This is the cover over the back of a robot hand. It protects four servos and a circuit board from fingers and knocks, and carries no working load. Coordinates in mm: x toward the palm, y toward the little finger, z up.

It meets the palm-side shells along a seam. At z = 73.5, 101, 133 and 163 the seam lies at x = 7.5, 4.3, 10.3 and 11.8, and the hand spans y = -26.1 to 26.1, -33.1 to 36.5, -33 to 41 and -31 to 38.2. Below, it ends on the wrist at z = 73.5. Above, it ends under four knuckle brackets, 15.6 wide, whose undersides have their middles at y = -22.2, -4.5, 13 and 29.9 and z = 166.1, 170.5, 166.5 and 161.6. Toward the little finger the first rises by 5°, the second is level, and the last two fall by 5° and 10°.

The neighbours offer M2 threads in tabs 2.1 mm under the outer face. On both sides (x,z): (7,148.6) and (3.9,76.5). Thumb side: (5,119.5). Little-finger side: (6.5,137) and (1.8,105). The servos reach back to x = -12.1 and the board to -14.2, with its components behind that. Indoor use, 2,000 a year.

A thin, curved cover in these numbers suits an A380 die casting, painted afterwards. The wall is 1.4 mm, which is enough for handling and keeps the hand light. The die parts along the seam and both end rims, and the flanks lean in from the seam so that the shell leaves the die without slides. The end rims are 35 mm deep along the draw at the wrist and 24 mm at the knuckles, and would drag if they ran straight. Both lean in by 1° from the seam to the back, which shortens the shell there by 0.6 mm below and 0.4 mm above.

The edge stays 0.1 mm short of the seam line, half of a 0.2 mm gap, so paint and casting spread don't make the shells touch. The upper rim follows the knuckle brackets in steps, 0.3 mm below them at the seam and 0.7 mm at the back. On the wrist's face, at z = 73.5, the paint alone would make the lower rim foul. It starts 0.2 mm higher, at z = 73.7 at the seam, and its lean opens the gap to 0.8 mm at the back.

Seven countersunk M2 screws enter from the sides. A countersink would nearly cut through a 1.4 mm wall, so the wall is thickened inside to 2.1 mm at each screw, where it rests on the tab. The holes run across the die's draw and are drilled in a jig. A hollow round boss, 17 mm across, stands low on the thumb side of the back.

The part in build123d (millimetres):

```python
"""Back shell."""

import math
from bisect import bisect
from collections import namedtuple
from functools import cache
from itertools import accumulate
from build123d import *

DRAFT = 1.0
SLOPE = math.tan(math.radians(DRAFT))
FAR = 60
PITCH = {1.6: 0.35, 2: 0.4, 2.5: 0.45, 3: 0.5, 4: 0.7, 7: 0.5}
WRIST_Z = 66
WRIST_H = 7.5
PALM_Z = WRIST_Z + WRIST_H
PALM = [(PALM_Z, -26.1, 26.1, -27.2, 27, 2.3, 1.75, 7.5),  # widest at the seam
        (80, -26.5, 27, -26, 25.5, 2.3, 1.9, 6.8),
        (88, -29.7, 30.5, -24, 23.2, 2.5, 2.4, 4.5),
        (101, -33.1, 36.5, -22.8, 21.6, 3, 3.3, 4.3),
        (116, -33.5, 40, -21.6, 21.2, 3.7, 3.7, 7.5),
        (133, -33, 41, -20.2, 20.6, 4.2, 3.6, 10.3),
        (150, -31.5, 39.8, -16.2, 18.6, 5, 3.7, 11.5),
        (163, -31, 38.2, -12, 17.6, 8, 4, 11.8),
        (176, -30.8, 37.7, -11.3, 17.4, 8, 4, 11.8)]
WALL = 1.4
SEAM_GAP = 0.2
BOSS_AT, BOSS_D, BOSS_X = (-13.5, 100.5), 17, -28
COVER_SCREWS = [(-1, 7, 148.6), (1, 7, 148.6)]
PALM_SCREWS = [(-1, 5, 119.5), (1, 6.5, 137), (1, 1.8, 105)]
NECK_SCREWS = [(-1, 3.9, 76.5), (1, 3.9, 76.5)]
SIDE_PAD = 2.1
Finger = namedtuple("Finger", "name x y z fan bend servo_turn", defaults=[0])
FINGERS = [Finger("index", 2.2, -23, 175.6, -5, 20), Finger("middle", -0.2, -4.5, 180, 0, 18.5, 180),
           Finger("ring", 2.2, 13.8, 176, 5, 20.5), Finger("little", 2.2, 31.5, 171, 10, 22)]
BRACKET_HALF = 7.8
BRACKET_Z = -9.5
X = Vector(1, 0, 0)
Y = Vector(0, 1, 0)
CUT = Mode.SUBTRACT


def knuckle(f):
    return Pos(f.x, f.y, f.z) * Rot(-f.fan, 0, 0)


def spot(place, x=0, y=0, z=0):
    return (place * Pos(x, y, z)).position


def outline(corners):
    """A face through corners (u, v) or (u, v, radius)."""
    points, runs = [Vector(c[0], c[1]) for c in corners], []
    for k, (corner, p) in enumerate(zip(corners, points)):
        if len(corner) < 3 or not corner[2]:
            runs.append([p])
            continue
        a, b = (points[k - 1] - p).normalized(), (points[(k + 1) % len(points)] - p).normalized()
        half, r = math.radians(a.get_angle(b)) / 2, corner[2]
        runs.append([p + a * (r / math.tan(half)), p + (a + b).normalized() * (r / math.sin(half) - r), p + b * (r / math.tan(half))])
    edges = []
    for run, after in zip(runs, runs[1:] + runs[:1]):
        if len(run) == 3:
            edges.append(Edge.make_three_point_arc(*run))
        if (after[0] - run[-1]).length > 1e-6:
            edges.append(Edge.make_line(run[-1], after[0]))
    face = Face(Wire(edges))
    return face if face.normal_at().Z > 0 else outline(corners[::-1])


def rect(u0, u1, v0, v1, r=0):
    return [(u0, v0, r), (u1, v0, r), (u1, v1, r), (u0, v1, r)]


def side(corners, y=0):
    """A sketch in (x, z); it looks toward -Y."""
    return Plane.XZ.offset(-y) * outline(corners)


def front(corners, x=0):
    """A sketch in (y, z); it looks toward +X."""
    return Plane.YZ.offset(x) * outline(corners)


def drafted(x0, x1, y0, y1, z0, z1, grow=1, datum=0, end_draft=DRAFT):
    """A block with draft along X: it has these sizes at x = datum and widens toward +X (grow = -1: narrows)."""
    ends = [(x, d := grow * SLOPE * (x - datum), d * end_draft / DRAFT) for x in (x0, x1)]
    return Solid.make_loft([front(rect(min(y0, y1) - dy, max(y0, y1) + dy, z0 - dz, z1 + dz), x).outer_wire() for x, dy, dz in ends], True)


def peg(start, along, d, length, draft=0):
    """A round boss or core pin that narrows by its draft."""
    place = Plane(Vector(start), z_dir=along)
    if draft:
        return Solid.make_cone(d / 2, d / 2 - length * math.tan(math.radians(draft)), length, place)
    return Solid.make_cylinder(d / 2, length, place)


Bore = namedtuple("Bore", "kind at along d depth sink", defaults=[0])  # kind: drill, flat, ream or tap


def tap_drill(hole):
    """Diameter and depth of the hole under a thread."""
    return round(hole.d - PITCH[hole.d], 2), round(hole.depth + 2 * PITCH[hole.d], 2)


def drill(holes):
    """Cuts the holes in the piece that is being built."""
    for hole in holes:
        start, along = Vector(hole.at), Vector(hole.along)
        d, depth = tap_drill(hole) if hole.kind == "tap" else (hole.d, hole.depth)
        mouth = [(hole.sink / 2 + 1, -1), (hole.d / 2, (hole.sink - hole.d) / 2)] if hole.sink else [(hole.d / 2, 0)]
        core = [(d / 2, hole.depth), (d / 2, depth)] if hole.kind == "tap" else []
        section = [(0, mouth[0][1]), *mouth, (hole.d / 2, hole.depth), *core, (0, depth + (0 if hole.kind == "flat" else 0.3 * d))]
        revolve(Plane(start, z_dir=along) * side(section), Axis(start, along), mode=CUT)


def even(rows, count, sizes):
    """Rows at even steps, on curves that pass through the given ones and never overshoot them."""
    steps = [math.hypot(b[0] - a[0], max(abs(v - u) for u, v in zip(a[1:sizes], b[1:sizes]))) for a, b in zip(rows, rows[1:])]
    rates = [[(v - u) / h for u, v in zip(a, b)] for a, b, h in zip(rows, rows[1:], steps)]
    slopes = [rates[0], *([2 * p * q / (p + q) if p * q > 0 else 0 for p, q in zip(a, b)] for a, b in zip(rates, rates[1:])), rates[-1]]
    out = []
    for i in range(count):
        s, k = i * sum(steps) / (count - 1), 0
        while k < len(steps) - 1 and s > steps[k]:
            s, k = s - steps[k], k + 1
        t, h = s / steps[k], steps[k]
        out.append([(1 + 2 * t) * (1 - t) ** 2 * a + t * (1 - t) ** 2 * h * p + t * t * (3 - 2 * t) * b + t * t * (t - 1) * h * q
                    for a, b, p, q in zip(rows[k], rows[k + 1], slopes[k], slopes[k + 1])])
    return out


def arch(z, y0, y1, foot, crown, full, spans=12, relief=None, slope=1.5 * SLOPE):
    """Half a section: from y1 over the crown to y0, leaning in from its foot by the draft."""
    y, half, high = (y0 + y1) / 2, (y1 - y0) / 2, crown - foot
    lean = slope * abs(high)
    turns = [k * math.pi / 400 for k in range(401)]
    rise = [math.sin(t) ** (2 / full) if 0 < k < 400 else 0 for k, t in enumerate(turns)]
    fine = [(foot + high * r, y + (half - lean * r) * math.copysign(abs(math.cos(t)) ** (2 / full), math.cos(t))) for t, r in zip(turns, rise)]
    run = [0, *accumulate(math.dist(a, b) for a, b in zip(fine, fine[1:]))]
    spots = [(bisect(run, s := run[-1] * k / spans) - 1, s) for k in range(1, spans)]
    points = [fine[0], *([a + (b - a) * (s - run[i]) / (run[i + 1] - run[i]) for a, b in zip(fine[i], fine[i + 1])] for i, s in spots), fine[-1]]
    points = [Vector(u - (relief(v, z) * (u - foot) / high if relief else 0), v, z) for u, v in points]
    ends = [Vector(s * high, -lean, 0).normalized() * (run[-1] / spans) for s in (1, -1)]
    return Edge.make_spline(points, ends, parameters=list(range(spans + 1)), scale=False)


def closed(edge):
    return Wire([edge, Edge.make_line(edge @ 1, edge @ 0)])


PALM_ROWS = even(PALM, 30, 5)


def palm_rows(past):
    return [(r[0] + past * ((k == len(PALM_ROWS) - 1) - (k == 0)), *r[1:]) for k, r in enumerate(PALM_ROWS)]


@cache
def back_skin(under=0):
    """The back of the hand up to the seam; what lies under it runs past the seam and both ends."""
    return Solid.make_loft([closed(arch(z, y0 + under, y1 - under, seam + (1 if under else -SEAM_GAP / 2), back + under, full, 24))
                            for z, y0, y1, back, _, full, _, seam in palm_rows(0.5 * bool(under))])


def palm_row(z):
    k = bisect([r[0] for r in PALM_ROWS], z)
    a, b = PALM_ROWS[k - 1], PALM_ROWS[k]
    return [u + (v - u) * (z - a[0]) / (b[0] - a[0]) for u, v in zip(a, b)]


def flank(s, z):
    """The y of the palm's thumb side (s = -1) or little side (s = 1)."""
    return round(palm_row(z)[1 if s < 0 else 2], 1)


def knuckle_line(drop, half=BRACKET_HALF + 0.3):
    """The stepped line under the four brackets, from the thumb side on, in (y, z)."""
    return [(p.Y, p.Z) for f in FINGERS for s in (-1, 1) for p in [spot(knuckle(f), 0, s * half, BRACKET_Z - drop)]]


def side_screw(s, x, z):
    """Where the head of a side screw lies."""
    return Vector(x, flank(s, z) - s * 0.35, z)


BACK_SHELL_HOLES = [Bore("drill", side_screw(s, x, z), Y * -s, 2.2, 2.6, 3.8) for s, x, z in COVER_SCREWS + PALM_SCREWS + NECK_SCREWS]


def boss_room(wall=WALL):
    return peg((BOSS_X + wall, *BOSS_AT), X, BOSS_D - 2 * wall, 20, -2)


drilled = True

top = knuckle_line(0.3)
pads = [drafted(-FAR, 20, flank(s, z) - s * SIDE_PAD, s * FAR, z - 4.5, z + 3.5, -1, x) for s, x, z in COVER_SCREWS + PALM_SCREWS + NECK_SCREWS]
with BuildPart() as shell:
    add(peg((BOSS_X, *BOSS_AT), X, BOSS_D, 19, -2))
    fillet(shell.edges().sort_by(Axis.X)[0], 1.5)
    add(back_skin())
    add(back_skin(WALL).cut(*pads), mode=CUT)
    add(boss_room(), mode=CUT)
    # Both end rims lean in by the draft, from the seam to the back; the lower one clears the wrist by the seam's gap
    extrude(front([(-40, top[0][1] - 0.8), *top[1:-1], (45, top[-1][1] - 1.3), (45, 190), (-40, 190)], PALM[-1][-1]), -FAR, taper=-DRAFT, mode=CUT)
    add(drafted(-FAR, 20, -FAR, FAR, 0, PALM_Z + SEAM_GAP, -1, PALM[0][-1]), mode=CUT)
    if drilled:
        drill(BACK_SHELL_HOLES)

result = shell.part
```
